Two access hatches in a robot's upper arm have to keep coolant mist and swarf off the wiring inside, and each needs a seal, 2,000 a year in all. From the centre of the opening, the hatch is a flat 1.5 mm aluminium sheet, 104 mm square with 8 mm corners, lying in a machined recess 105 mm square; the window beneath is 80 mm square with 14 mm corners. Four M4 screws at ±45 mm in both directions hold the sheet, each through a steel spacer 7 mm across that fixes the gap to the casting at 1 mm.

A thin sheet on four screws can't press hard between them, so the seal must be soft: closed-cell foam, 1.5 mm thick. The spacers stop it at 1 mm, a third squeezed, however hard the screws are tightened.

The outline follows the hatch, 104 mm square with 8 mm corners, and drops into the recess with 0.5 mm to spare on each side. The opening matches the 80 mm window, which leaves a sealing band 12 mm wide. Each screw hole is 7 mm, to fit round its spacer. About 3 mm of foam remains outside the holes at the corners, and over 9 mm between them and the window.

It is flat with no fine detail, so a steel-rule die cuts outline, window and holes in one stroke.

The part in build123d (millimetres):

```python
"""Hatch gasket."""

from build123d import *

TAP_DRILL = {3: 2.5, 4: 3.3, 5: 4.2, 6: 5, 8: 6.8, 10: 8.5, 12: 10.2, 14: 12}
GASKET = 1.5
GASKET_SET = 1


def corners(u, v, centre=(0, 0)):
    return [(centre[0] + a * u, centre[1] + b * v) for a, b in ((1, 1), (-1, 1), (-1, -1), (1, -1))]


def cutter(profile):
    """The room that a turning tool of this profile clears, about z."""
    return Solid.revolve(Face(Wire.make_polygon([(r, 0, z) for r, z in profile])), 360, Axis.Z)


def drill(*groups):
    tools = []
    for holes in groups:
        pilot = TAP_DRILL[holes.d] if holes.kind == "tapped" else holes.d - 0.2 * (holes.kind == "reamed")
        tip = [(pilot / 2, -holes.depth), (pilot / 2, -holes.drilled)] if holes.drilled > holes.depth else []
        tool = cutter([(0, holes.above), (holes.d / 2, holes.above), (holes.d / 2, -holes.depth), *tip, (0, -holes.drilled - 0.3 * pilot * holes.pointed)])
        tools += [place * tool for place in holes.places]
    add(tools, mode=Mode.SUBTRACT)


def outline(points):
    """A flat face through (u, v) corners; a third number rounds that corner."""
    face = Face(Wire.make_polygon([(p[0], p[1], 0) for p in points]))
    for u, v, radius in (p for p in points if len(p) == 3):
        face = face.fillet_2d(radius, [face.vertices().sort_by_distance((u, v, 0))[0]])
    return face if face.normal_at().Z > 0 else -face


HATCH_SIZE = (104, 104)
HATCH_WINDOW = (80, 80)
HATCH_SPOTS = corners(45, 45)
HATCH_SPACER = (4.3, 7, GASKET_SET)


def holes_at(spots, d):
    return [Pos(u, v) * Face(Wire.make_circle(d / 2)) for u, v in spots]


def pad(width, height, radius, centre=(0, 0)):
    return outline([(u, v, radius) for u, v in corners(width / 2, height / 2, centre)])


thickness = GASKET
faces = pad(*HATCH_SIZE, 8)
openings = [pad(*HATCH_WINDOW, 14)] + holes_at(HATCH_SPOTS, HATCH_SPACER[1])
holes = ()

with BuildPart() as piece:
    with BuildSketch():
        add(faces)
        if openings:
            add(openings, mode=Mode.SUBTRACT)
    extrude(amount=thickness)
    if holes:
        drill(*holes)

result = piece.part
```
